One frame locates the mechanism of a fibre splicer. Origin: the joint; x forward, y along the fibre, z up, in mm. Items marked * repeat, turned 180° about z.

- Deck underside z -8.5; M2.5 screws at (17.5, ±26.5), (-25, ±28).
- Hood screws*, M2.5: (±29.5, -12.5). Electrode holders*, M2: (19.8, ±11.8).
- Guide rail*: 5 x 20 along y, centre (-3, -27.5), foot z -14.2, M2.5 at 15 pitch.
- Stage tail*: x 6.5, 6.2 wide, y -38.5 to -22; stopped after 3 inward. A spring presses up to 2.25 N at y -19, z -11.
- Feed nut*: 6 across, x 6.5, z -21.5. Motor boss*: 4 across, x 19, motor's face y -38.5, M1.6 at 9 pitch.
- Home sensor*: x 6.5, z -36.5, M2 at 8 pitch.
- Microscope*: 10 spigot, shoulder 30 from origin, 45° down and forward; M2 screw 10.5 up from its axis.
- Flexure*: M2 at x 26.5 and 31.3, y -12.5, z -22.
- Cam motor*: 10 x 12, y -38.5 to -18.5, axis x -20, z -21.5. Its strap*: two M2 at 17 pitch, y -23, z -28.1.
- Light; 2,000 yearly.

So many seats at different heights and angles belong in one piece, so that few joints add their errors. I die-cast it in aluminium A380, which keeps it light.

A 3 mm plate, 67 x 94 mm, lies against the deck. Walls and bosses hang from it, all drafted. The microscopes' seats lean 3° on their flanks, where the die shuts.

Casting alone is not accurate enough for the moving parts. The top, the guides' beds and the stages' windows are therefore milled, and the holes are drilled in a jig. Each rail seat is 5.3 mm wide for a 5 mm rail: the rail is screwed down against one shoulder and clears the other.

Each window is 19.5 mm long. With a 16.5 mm tail in it, its ends are the stops for 3 mm of travel. One wall holds both the feed nut and the motor's boss, which fixes the distance between their axes at 12.5 mm.

The feet for the cam motor's strap are 4.8 mm wide at the plate, which leaves 12.46 mm between them where the 12 mm gearbox beds. Feet of 5.2 mm would leave only 12.06 mm, less play than a casting can be trusted to keep. At their ends, the narrower feet still have 0.97 mm of metal beside the M2 threads.

The model, in CadQuery:

```python
"""Base. The joint lies at z = 92.5 here; x and y are as in the brief."""

from math import cos, radians, sin, tan
import cadquery as cq

SIDES = (-1, 1)
DRAFT = 1
SHUT_OFF = 3
LEAN = tan(radians(DRAFT))
DECK_Z = 87.5
UNDER_Z = 84
BED_SCREWS = [(x, s * y) for x, y in ((17.5, 26.5), (-25, 28)) for s in SIDES]
HOOD_X = 29.5
HOOD_Y = 12.5
FIBRE_Z = 92.5
BASE_Z, BOSS_Z, AXIS_Z, FOOT_Z = 81, 77.5, 71, 64.4
PUSH_X = 6.5
SLOT_X, SLOT_Y, SLOT_R, SLOT_Z, SLOT_STOCK, END_Y = (PUSH_X - 5, PUSH_X + 5), (19, 38.5), 2.5, 63.8, 0.8, 46.8
GUIDE_X = -3
GUIDE_Y = -27.5
GUIDE_H = 6
GUIDE_RAIL = (5, 20, 3.6)
GUIDE_BLOCK = (12, 16, 4.5)
RAIL_PITCH = 15
GUIDE_POCKET, GUIDE_FLOOR, GUIDE_FOOT, RAIL_PLAY = (GUIDE_BLOCK[0] + 1.2, GUIDE_RAIL[1] + 2 * SLOT_R), 79.3, 75.3, 0.3
RAIL_SEAT = (GUIDE_X + RAIL_PLAY / 2, GUIDE_Y, GUIDE_RAIL[0] + RAIL_PLAY, GUIDE_POCKET[1])  # the rail is screwed down against one shoulder and clears the other
RAIL_SCREWS = [(GUIDE_X, GUIDE_Y + s * RAIL_PITCH / 2) for s in SIDES]
MODULE = 0.5
TEETH = 25
FEED_X = PUSH_X + MODULE * TEETH
NUT_WALL = 42
NUT_D = 6
MOTOR_L = 20
MOTOR_BOSS = 4
MOTOR_SCREWS = 9
CAM_X = -20
CAM_MOTOR_Y = -18.5
STRAP_Y = -23
STRAP_PITCH = 17
SENSOR_PITCH = 8
SENSOR_Z = 56
SENSOR_Y = -SLOT_Y[0] - SLOT_STOCK + (BASE_Z - SENSOR_Z) * LEAN
LEVER_Z = 76
LEAF_Y = -12.5
LEAF_DROP = 5.5
LEAF_SCREWS = (26.5, 31.3)
SCOPE_SEAT = 30
SCOPE_D = 10
SCOPE_EAR = (10.5, 1.5)
SEAT_Y = 8
STAGE_Z = 84.3
HOLDER_FEET = [(19.8, s * 11.8) for s in SIDES]


def about(x, y, length, width):
    return x - length / 2, x + length / 2, y - width / 2, y + width / 2


def prism(sides, z0, z1, r=0, taper=0):
    """The rectangle x0, x1, y0, y1 at z0, drawn to z1 and narrowing by taper. r rounds its corners."""
    x0, x1, y0, y1 = sides
    length, width = abs(x1 - x0), abs(y1 - y0)
    if taper < 0:  # drawn from the wide end
        grow = abs(z1 - z0) * tan(radians(-taper))
        length, width, r = length + 2 * grow, width + 2 * grow, r + grow if r else 0
        z0, z1, taper = z1, z0, -taper
    outline = cq.Sketch().rect(length, width)
    if r:
        outline = outline.vertices().fillet(r).reset()
    return (
        cq.Workplane("XY", origin=((x0 + x1) / 2, (y0 + y1) / 2, z0))
        .placeSketch(outline)
        .extrude(z1 - z0, taper=taper)
    )


def post(x, y, d, z0, z1, taper=0):
    """A boss or hole of diameter d at z0, drawn down to z1."""
    height = z0 - z1
    start, down = cq.Vector(x, y, z0), cq.Vector(0, 0, -1)
    if taper:
        return cq.Solid.makeCone(d / 2, d / 2 - height * tan(radians(taper)), height, start, down)
    return cq.Solid.makeCylinder(d / 2, height, start, down)


def turned(half):
    """The same feature in the other half of the base."""
    return half.rotate((0, 0, 0), (0, 0, 1), 180)


def slab(x1, y1, x2, y2, top):
    """An octagon from two corners of its first quarter."""
    half = [(x1, y1), (x2, y2), (-x2, y2), (-x1, y1)]
    return (
        cq.Workplane("XY", origin=(0, 0, BASE_Z))
        .polyline(half + [(-x, -y) for x, y in half])
        .close()
        .extrude(top - BASE_Z, taper=2)
    )


SEAT = [(z - FIBRE_Z + SCOPE_SEAT * 2 ** 0.5 - back, z) for back, z in ((0, BASE_Z), (5.6, BASE_Z), (5.6, 68), (3.5, 66), (0.5, 64.5), (0, 64.5))]  # a microscope's seat, at 45 degrees


def make_seat():
    """The microscope's seat, its flanks drafted away from BASE_Z."""
    low = 60
    narrow = SEAT_Y - (BASE_Z - low) * tan(radians(SHUT_OFF))
    flanks = (
        cq.Workplane("YZ")
        .polyline([(-SEAT_Y, BASE_Z), (-narrow, low), (narrow, low), (SEAT_Y, BASE_Z)])
        .close()
        .extrude(40)
    )
    return cq.Workplane("XZ").polyline(SEAT).close().extrude(SEAT_Y + 1, both=True).intersect(flanks)


def make_base_casting(stock=0.4):
    top = UNDER_Z + stock
    near, far, back = -SLOT_Y[0] - SLOT_STOCK, -SLOT_Y[1] + SLOT_STOCK, GUIDE_X - GUIDE_POCKET[0] / 2 - 1.8
    part = slab(33.5, 17, 31.5, 32, top).union(slab(23.5, 45, 11, END_Y, top))
    part = part.cut(prism(about(0, 0, 2 * SEAT[1][0], 2 * SEAT_Y), BASE_Z, top, taper=-2))

    ribs = [
        prism((back, SLOT_X[0] + SLOT_STOCK, -13.6, -NUT_WALL), BASE_Z, GUIDE_FOOT, taper=DRAFT),  # bed of the ball guide
        prism((back, FEED_X + 4.5, far, -NUT_WALL), BASE_Z, SLOT_Z + 0.2, taper=DRAFT),  # wall for nut and feed motor
        prism((PUSH_X - 6.8, PUSH_X + 6.8, -16.6, near), BASE_Z, SENSOR_Z - 3, taper=DRAFT),  # wall for spring and home sensor
    ]
    pockets = [
        prism((back + 2.5, SLOT_X[0] - 0.7, -15.8, -39.2), top, GUIDE_FLOOR + 0.5, r=SLOT_R, taper=2),
        prism((GUIDE_X, SLOT_X[1] - SLOT_STOCK, near, far), BASE_Z, top, r=SLOT_R, taper=-2),
    ]
    ribs += [
        make_seat(),
        prism((24.3, 33.5, LEAF_Y - 3.4, LEAF_Y + 3.4), BASE_Z, LEVER_Z - LEAF_DROP, r=1.5, taper=1.5),
        cq.Workplane(obj=post(-HOOD_X, -HOOD_Y, 6.5, BASE_Z, BOSS_Z, taper=2)),
    ]
    for y, width in ((STRAP_Y, 14), (CAM_MOTOR_Y - MOTOR_L + 1.5, 6)):  # the strap presses the cam's motor onto these
        ribs.append(prism(about(CAM_X, y, width, 5.5), BASE_Z, AXIS_Z + 5, taper=2))
    for y in (CAM_MOTOR_Y + 0.9, CAM_MOTOR_Y - MOTOR_L - 0.9):  # it lies between these
        ribs.append(prism(about(CAM_X, y, 5.6, 1.8), BASE_Z, AXIS_Z + 3, taper=1.5))
    ribs.append(prism(about(CAM_X, CAM_MOTOR_Y - 0.5, 5.6, 3.4), BASE_Z, AXIS_Z + 5, taper=1.5))
    for s in SIDES:
        ribs.append(prism(about(CAM_X + s * STRAP_PITCH / 2, STRAP_Y, 4.8, 6.5), BASE_Z, FOOT_Z, r=1, taper=1.5))  # the strap's feet clear the gearbox

    for rib in ribs:
        part = part.union(rib).union(turned(rib))
    for pocket in pockets:
        part = part.cut(pocket).cut(turned(pocket))
    for x, y in BED_SCREWS:
        part = part.union(cq.Workplane(obj=post(x, y, 6, BASE_Z, BOSS_Z, taper=2)))
    return part


# on the fibre, its normal along an optical axis: 45 degrees to the front, down
SCOPE = cq.Plane(origin=(0, 0, FIBRE_Z), xDir=(0, 1, 0), normal=(1, 0, -1))


def base_holes():
    """Start, direction, diameter and depth of the holes in one half of the base; the other half has the same, turned round."""
    down, up, inward, aim = (0, 0, -1), (0, 0, 1), (0, 1, 0), (-1, 0, 1)
    square = (0, cos(radians(DRAFT)), sin(radians(DRAFT)))  # to the sensor's drafted wall
    return [*[((x, y, UNDER_Z), down, 2, UNDER_Z - BASE_Z) for x, y in HOLDER_FEET],
            ((-HOOD_X, -HOOD_Y, UNDER_Z), down, 2.5, UNDER_Z - BOSS_Z), ((HOOD_X, -HOOD_Y, UNDER_Z), down, 2.5, 7),
            *[((x, LEAF_Y, LEVER_Z - LEAF_DROP), up, 2, 5.5) for x in LEAF_SCREWS],
            *[((CAM_X + s * STRAP_PITCH / 2, STRAP_Y, FOOT_Z), up, 2, 7) for s in SIDES],
            *[((x, y, GUIDE_FOOT), up, 2.9, 3) for x, y in RAIL_SCREWS],
            *[((x, -NUT_WALL, AXIS_Z), inward, d, 4.5) for x, d in ((PUSH_X, NUT_D), (FEED_X, MOTOR_BOSS))],
            *[((FEED_X, -NUT_WALL, AXIS_Z + s * MOTOR_SCREWS / 2), inward, 1.8, 4) for s in SIDES],
            *[((PUSH_X + s * SENSOR_PITCH / 2, SENSOR_Y, SENSOR_Z), square, 2, 2.6) for s in SIDES],
            *[(SCOPE.toWorldCoords((0, y, SCOPE_SEAT)).toTuple(), aim, d, depth) for y, d, depth in ((0, SCOPE_D, 4.5), (SCOPE_EAR[0], 2, 6))]]


part = make_base_casting().cut(prism(about(0, 0, 80, 100), UNDER_Z, DECK_Z))

cuts = [
    prism(about(GUIDE_X, GUIDE_Y, *GUIDE_POCKET), GUIDE_FLOOR, UNDER_Z, r=SLOT_R),
    prism(about(*RAIL_SEAT), STAGE_Z - GUIDE_H, UNDER_Z, r=SLOT_R),
    prism((*SLOT_X, -SLOT_Y[0], -SLOT_Y[1]), SLOT_Z, UNDER_Z, r=SLOT_R),  # its ends are the stage's stops
    prism((PUSH_X, FEED_X + 8, -SLOT_Y[1], 2 * SLOT_R - SLOT_Y[1]), SLOT_Z, UNDER_Z),  # seat of the feed motor's face
]
for start, along, d, depth in base_holes():
    cuts.append(cq.Workplane(obj=cq.Solid.makeCylinder(d / 2, depth, cq.Vector(*start), cq.Vector(*along))))
for tool in cuts:
    part = part.cut(tool).cut(turned(tool))
for x, y in BED_SCREWS:
    part = part.cut(cq.Workplane(obj=post(x, y, 2.5, UNDER_Z, BOSS_Z)))

result = part
```
